- The front member of a drone's left aileron: it holds the hinges and the control horn.
- Datum: hinge axis, at the horn; x outboard, y aft.
- Aileron from x -106 to 474. Its top lies 2.8 above the axis; it is about 15 thick at the inner end and 11 at the outer.
- Skins of 0.4 mm are bonded over top and bottom with 0.05 mm of glue. A light core fills the rest, behind this part.
- Hinge points, 3 mm thick and 15 deep, at x -88, -12, 12, 165, 310 and 455.
- Horn: a 2 mm plate from below, from 8 to 24 aft, up to 0.5 above the axis.
- Travel ±20°. The wing's fixed face is 1 ahead of the axis and square to the chord; the aileron's top falls 12° from the chord.
- Rod force on the horn, 23 below the axis: 136 N peak, at full down travel, where the horn leans 37° from square to the rod (2.5 N m / (23 mm × cos 37°)).
- 60 a year, outdoors.

Hinges and horn need solid material, but only where they sit. Spruce is light, grips barbed hinge points in epoxy and comes in long straight strips. I saw a bevelled strip to length, plane its underside to the taper, rout its back and the slot, drill it and paint its front and both ends. All glued faces, the slot and the holes stay bare.

Most of it is only 14 mm deep. At the hinges it grows to 21 mm, which leaves 5.5 mm behind the 3.1 × 15.5 mm holes. At the horn a land 38 mm wide and 30 mm deep takes the slot and the two hinges beside it. Fillets of 6 mm join these steps.

The front is bevelled by 41° from square to the top face. The top's slope takes 12° of that and full down travel 20°, so about 9° remain to the wing's face. Above the bevel a small flat stands 1.1 mm behind the axis, which clears the wing at full up travel.

The horn's slot is 2.2 mm wide and blind, with 1.75 mm of wood left above it. Both faces lie 0.45 mm low for skin and glue.

The model, in build123d:

```python
"""Front member of the left aileron.

The origin is the brief's, but x runs along the trailing edge, 1.5° from the hinge axis: at the outer end the axis lies 12.5 aft of x. z points out of the top face.
"""

import functools
import math
from build123d import *

BOND = 0.2
DRAFT = 3
WING_FOIL = {1: (0.096, 0.35, 0.78), -1: (0.035, 0.16, 0.34)}
TAIL_FOIL = {1: (0.058, 0.27, 0.38), -1: (0.058, 0.27, 0.38)}
FIN_FOIL = {1: (0.05, 0.3, 0.5), -1: (0.05, 0.3, 0.5)}
TRAILING_SHARE, TRAILING_LEAST = 0.0023, 0.48  # half thickness of the trailing edge
ROOT_X, ROOT_NOSE, ROOT_CHORD = 210, 500, 390
TIP_X, TIP_NOSE, TIP_CHORD = 1450, 574, 212
TAIL_NOSE = 1643
TAIL_CHORD = 222
FIN_ROWS = [(0, 1628, 262), (302, 1765, 130)]  # height, leading edge, chord
AILERON_SPAN, AILERON_SHARE, AILERON_HORN = (824, 1404), 0.82, 930
ELEVATOR_X, ELEVATOR_Y, ELEVATOR_HORN = 415, 1815, 395
RUDDER_SPAN, RUDDER_Y, RUDDER_HORN = (19, 261), 1850, 47
BEVEL = 41
NOSE_LAND = 1.1
SLOT_FLOOR = 2.2
SURFACE_SKIN = 0.4
SKIN_GLUE = 0.05
EDGE_DEPTH, HINGE_LAND, HORN_LAND, LAND_FILLET = {"aileron": 14, "elevator": 11}, (7, 21), (19, 30), 6  # the edge reaches further back at hinges and horn: half width, depth
KNUCKLE, HINGE_DEPTH = 1, 2.8  # the axis lies so far behind the fixed face and under the top one
HINGE_HOLE = 3.1
HINGE_LONG = 15
HINGE_DIP = 10
HINGE_STEPS = {"aileron": (-88, -12, 12, 165, 310, 455), "elevator": (-12, -170, -320), "rudder": (12, -93, -198)}  # from the horn
PUSHROD = 56
HORN_THICK = 2
HORN_SLOT = (8, 24)
SERVOS = {"aileron": (40, 20, 37, 54), "tail": (23, 12, 27, 33)}  # length, thickness, height, length over the lugs
SIDES = (1, -1)
CUT = Mode.SUBTRACT


def turning(holds, first, last):
    """The place between first and last up to which a condition holds."""
    for _ in range(40):
        middle = (first + last) / 2
        first, last = (middle, last) if holds(middle) else (first, middle)
    return first


def ordinate(t, chord, height, crest, straight):
    """A point on one side of an aerofoil: t 0 to 1 is its elliptic nose, to 2 its crown, to 3 its straight run."""
    if t < 1:
        start = math.radians(DRAFT)
        turn = start + (math.pi / 2 - start) * t
        return chord * crest * (1 - math.cos(turn) / math.cos(start)), chord * height * (math.sin(turn) - math.sin(start)) / (1 - math.sin(start))
    crown, run = straight - crest, 1 - straight
    fall = (chord * height - max(chord * TRAILING_SHARE, TRAILING_LEAST)) / (crown ** 2 + 2 * crown * run)
    on_crown, on_run = crown * min(t - 1, 1), run * max(t - 2, 0)
    return chord * (crest + on_crown + on_run), chord * height - fall * (on_crown ** 2 + 2 * crown * on_run)


def lines_through(*corners):
    return [Edge.make_line(a, b) for a, b in zip(corners, corners[1:])]


def wing_plan(x):
    """Leading edge and chord at x."""
    share = (x - ROOT_X) / (TIP_X - ROOT_X)
    return ROOT_NOSE + (TIP_NOSE - ROOT_NOSE) * share, ROOT_CHORD + (TIP_CHORD - ROOT_CHORD) * share


def fin_plan(rows, z):
    (z0, nose0, chord0), (z1, nose1, chord1) = rows
    return nose0 + (nose1 - nose0) * (z - z0) / (z1 - z0), chord0 + (chord1 - chord0) * (z - z0) / (z1 - z0)


def height_at(y, nose, chord, foil, side):
    """z of an aerofoil's side at y."""
    return side * ordinate(turning(lambda t: nose + ordinate(t, chord, *foil[side])[0] < y, 0, 3), chord, *foil[side])[1]


def both_ways(half, middle=0):
    return middle - half, middle + half


def brick(x, y, z):
    (x0, x1), (y0, y1), (z0, z1) = sorted(x), sorted(y), sorted(z)
    return Solid.make_box(x1 - x0, y1 - y0, z1 - z0, Plane((x0, y0, z0)))


def bar(d, start, end):
    way = Vector(end) - Vector(start)
    return Solid.make_cylinder(d / 2, way.length, Plane(start, z_dir=way))


def corners(*points):
    return Face(Wire.make_polygon([Vector(p) for p in points]))


def spot_in(frame, *point):
    return (frame * Pos(*point)).position


def face_plane(point, a, b):
    """The plane of a straight run, x along the span from a to b; point(span, y) lies on it."""
    origin, along = point(*a), point(*b) - point(*a)
    return Plane(origin, along, along.cross(point(a[0], a[1] + 20) - origin))


def wing_point(side):
    return lambda x, y: Vector(x, y, height_at(y, *wing_plan(x), WING_FOIL, side))


def tail_point(side):
    return lambda x, y: Vector(x, y, height_at(y, TAIL_NOSE, TAIL_CHORD, TAIL_FOIL, side))


def fin_point(side):
    return lambda z, y: Vector(height_at(y, *fin_plan(FIN_ROWS, z), FIN_FOIL, side), y, z)


def aileron_line(x):
    return x, wing_plan(x)[0] + AILERON_SHARE * wing_plan(x)[1]


def linkage(point, a, b, servo):
    """Frames of a surface's hinge, at its horn, and of its servo's bay in the opposite skin: x along the hinge, y aft."""
    hinge = face_plane(point(1), a, b).location * Pos(0, 0, -HINGE_DEPTH)
    skin = face_plane(point(-1), a, b).location
    pivot, along = (skin.inverse() * hinge).position, Plane(skin.inverse() * hinge).x_dir
    rise = SERVOS[servo][1] / 2 - pivot.Z
    ahead = math.sqrt(PUSHROD ** 2 - rise ** 2)
    return hinge, skin * Pos(pivot.X + (ahead * along.Y - rise * along.Z) / along.X, pivot.Y - ahead, 0)


HINGE, SERVO_BAY = {}, {}
HINGE["aileron"], SERVO_BAY["aileron"] = linkage(wing_point, aileron_line(AILERON_HORN), aileron_line(AILERON_SPAN[1]), "aileron")
HINGE["elevator"], SERVO_BAY["elevator"] = linkage(tail_point, (ELEVATOR_HORN, ELEVATOR_Y), (ELEVATOR_X, ELEVATOR_Y), "tail")
HINGE["rudder"] = face_plane(fin_point(1), (RUDDER_HORN, RUDDER_Y), (RUDDER_SPAN[0], RUDDER_Y)).location * Pos(0, 0, -HINGE_DEPTH)


def bevel_plane(hinge):
    return Plane(hinge * Rot(BEVEL, 0, 0) * Pos(0, KNUCKLE, 0) * Rot(-90, 0, 0))


@functools.cache
def horn_outline():
    with BuildSketch() as sketch, Locations((0, sum(HORN_SLOT) / 2)):
        SlotCenterToCenter(HORN_SLOT[1] - HORN_SLOT[0], HORN_THICK + BOND, rotation=90)
    return sketch.sketch.face()


def horn_slot(at):
    add(at * Solid.extrude(Pos(0, 0, HINGE_DEPTH - SLOT_FLOOR) * horn_outline(), (0, 0, -25)), mode=CUT)


def hinge_hole(way):
    return Rot(HINGE_DIP * (way < 0), 0, 0) * bar(HINGE_HOLE, (0, -way, 0), (0, way * (HINGE_LONG + 0.5), 0))


SURFACE = {"aileron": Plane(HINGE["aileron"].position, wing_point(1)(TIP_X, TIP_NOSE + TIP_CHORD) - wing_point(1)(ROOT_X, ROOT_NOSE + ROOT_CHORD), Plane(HINGE["aileron"]).z_dir).location,
           "elevator": HINGE["elevator"] * Pos(-ELEVATOR_HORN, 0, 0)}
HINGE_LINE = {"aileron": SURFACE["aileron"].inverse() * HINGE["aileron"], "elevator": Location()}
HORN_X = {"aileron": [0], "elevator": both_ways(ELEVATOR_HORN)}
HINGE_X = {"aileron": HINGE_STEPS["aileron"], "elevator": [side * (ELEVATOR_HORN + x) for side in SIDES for x in HINGE_STEPS["elevator"]]}


def skin_frame(name, side):
    """On the trailing edge of the upper or lower face, with y aft along that face and z up."""
    x = sum(AILERON_SPAN) / 2
    point, end = (wing_point, sum(wing_plan(x))) if name == "aileron" else (tail_point, TAIL_NOSE + TAIL_CHORD)
    edge, ahead = (spot_in(SURFACE[name].inverse(), *point(side)(x, y)) for y in (end, end - 30))
    return Pos(0, edge.Y, edge.Z) * Rot(math.degrees(math.atan2(edge.Z - ahead.Z, edge.Y - ahead.Y)), 0, 0)


@functools.cache
def surface_wedge(name, inset):
    """The surface's body, inset under both faces, and bevelled at the hinge."""
    span = AILERON_SPAN if name == "aileron" else both_ways(ELEVATOR_X)
    section = corners(*[spot_in(skin_frame(name, side), -600, y, -side * inset) for side in SIDES for y in (-70, 0)[::side]])
    wedge = Solid.extrude(section, (1200, 0, 0)) & SURFACE[name].inverse() * brick(span, (600, 1900), both_ways(40))
    return wedge.split(bevel_plane(HINGE_LINE[name])).cut(HINGE_LINE[name] * brick(both_ways(1000), (-30, NOSE_LAND), both_ways(20)))


@functools.cache
def edge_back(name):
    """The line on which leading edge and core meet."""
    depth = EDGE_DEPTH[name]
    lands = [(x, *HORN_LAND) for x in HORN_X[name]] + [(x, *HINGE_LAND) for x in HINGE_X[name] if min(abs(x - horn) for horn in HORN_X[name]) > HORN_LAND[0]]
    points = [(x + way * (half + deep - y), y) for x, half, deep in sorted(lands) for way in (-1, 1) for y in (deep, depth)[::way]]
    box = (HINGE_LINE[name].inverse() * surface_wedge(name, 0)).bounding_box()
    with BuildLine() as line:
        FilletPolyline((box.min.X - 25, depth), *points, (box.max.X + 25, depth), radius=LAND_FILLET)
    return HINGE_LINE[name] * line.wire()


def behind_edge(name):
    back = edge_back(name)
    a, b, aft = back @ 0, back @ 1, Vector(0, 80, 0)
    return Solid.extrude(Pos(0, 0, -20) * Face(Wire([*back.edges(), *lines_through(b, b + aft, a + aft, a)])), (0, 0, 40))


@functools.cache
def make_leading_edge(name):
    wedge, core = surface_wedge(name, SURFACE_SKIN + SKIN_GLUE), behind_edge(name)
    with BuildPart() as part:
        add(wedge)
        add(core, mode=CUT)
        for x in HORN_X[name]:
            horn_slot(HINGE_LINE[name] * Pos(x, 0, 0))
        add([HINGE_LINE[name] * Pos(x, 0, 0) * hinge_hole(1) for x in HINGE_X[name]], mode=CUT)
    return part.part


result = make_leading_edge('aileron')
```
